In a clockwork figure, this lever rides on a slow cam and pulls the wire that raises the head.

Seen from the figure's left, with the pivot as datum and angles counter-clockwise from level rearward:

- Pivot: a brass bush with a 6.85 mm spigot.
- Cam contact: 26 mm out at −27°, with a nose of R1.5. The cam's shaft is 17.7 mm behind and 26.4 mm below the pivot, so the nose comes down on the cam from above.
- Wire: a swivel with a 2.95 mm journal, 22 mm out at 144°. It takes a plate of up to 1.6 mm. Pull: 2.7 N.
- Return spring: a 0.3 mm wire hook, 15 mm out at 38°.
- Swing: about 10°, some 14 nods a minute for minutes on end, with little oil.

Sixty levers a year are needed.

All three points lie in one plane, so a flat plate does the whole job. I cut it by laser from 1.52 mm spring steel strip, which suits the swivel's 1.6 mm. Its hardness matters at the nose, which rubs on the cam with 2.7 × 22 / 26 = 2.3 N, plus the return spring's share. The laser leaves fine, hard ridges across that edge, which would file the cam, so the nose is stoned and polished before the lever is fitted.

The nose sits at the end of a finger 4.5 mm long, set square to the line from the pivot. The arm thus stays above the cam's edge while the nose rides on it.

The arms are 3.6 mm wide. At the hub the wire's pull bends its arm with 2.7 × 16.4 = 44 N mm, only 13 MPa, so width is set by handling and not by strength. The eyes widen to 6 mm round a 3 mm hole for the swivel and a 2 mm hole for the spring. The swivel's journal has only 0.05 mm of play, while the laser may miss a hole's size by 0.1 mm. So the swivel's hole is cut at 2.8 mm and opened to the 3 mm drawn with a carbide reamer, as the strip is hard. The model below shows the finished lever, so this hole is made smaller in the outline that goes to the laser.

The hub is 11.2 mm across with a 7 mm bore, which leaves a gap for soft solder round the spigot.

CAD program (CadQuery, mm):

```python
"""Nod follower."""

import math
import cadquery as cq

SHOULDER = (56, 340)


def turned(p, angle, about=(0, 0)):
    c, s, x, y = math.cos(math.radians(angle)), math.sin(math.radians(angle)), p[0] - about[0], p[1] - about[1]
    return about[0] + c * x - s * y, about[1] + s * x + c * y


def polar(origin, length, angle):
    return turned((origin[0] + length, origin[1]), angle, origin)


def bearing(a, b):
    return math.degrees(math.atan2(b[1] - a[1], b[0] - a[0]))


def less(a, b):
    return a[0] - b[0], a[1] - b[1]


THIN = 1.52
SLEEVE_SPIGOT = 7
PIN_D = 2
SWIVEL_HOLE = 3  # finished size: laser-cut at 2.8, then opened with a carbide reamer
# The nose's edge is stoned and polished after cutting, as it rubs on the cam
NOSE_R, FINGER_L, LEVER_W, LEVER_HUB, LEVER_EYE = 1.5, 4.5, 3.6, 5.6, 3
NOD_LEVERS = (15, 22)
NOD_PIN = polar(SHOULDER, NOD_LEVERS[1], 144)
NOD_NOSE = polar(SHOULDER, 26, 333)
RETURN_EYE = polar(SHOULDER, 15, 38)


def bar(a, b, width):
    """A strip with round ends, from a to b."""
    return (
        cq.Workplane("XY")
        .pushPoints([((a[0] + b[0]) / 2, (a[1] + b[1]) / 2)])
        .slot2D(math.dist(a, b) + width, width, bearing(a, b))
        .extrude(THIN)
    )


nose = less(NOD_NOSE, SHOULDER)
toward = -1
knuckle = polar(nose, FINGER_L, bearing((0, 0), nose) - toward * 90)
eyes = [(less(NOD_PIN, SHOULDER), SWIVEL_HOLE), (less(RETURN_EYE, SHOULDER), PIN_D)]

part = (
    cq.Workplane("XY")
    .circle(LEVER_HUB)
    .extrude(THIN)
    .union(bar((0, 0), knuckle, LEVER_W))
    .union(bar(knuckle, nose, 2 * NOSE_R))
)
for eye, _ in eyes:
    part = part.union(bar((0, 0), eye, LEVER_W))
    part = part.union(cq.Workplane("XY").pushPoints([eye]).circle(LEVER_EYE).extrude(THIN))
for place, d in [((0, 0), SLEEVE_SPIGOT), *eyes]:
    part = part.cut(cq.Workplane("XY").pushPoints([place]).circle(d / 2).extrude(THIN))

result = part
```
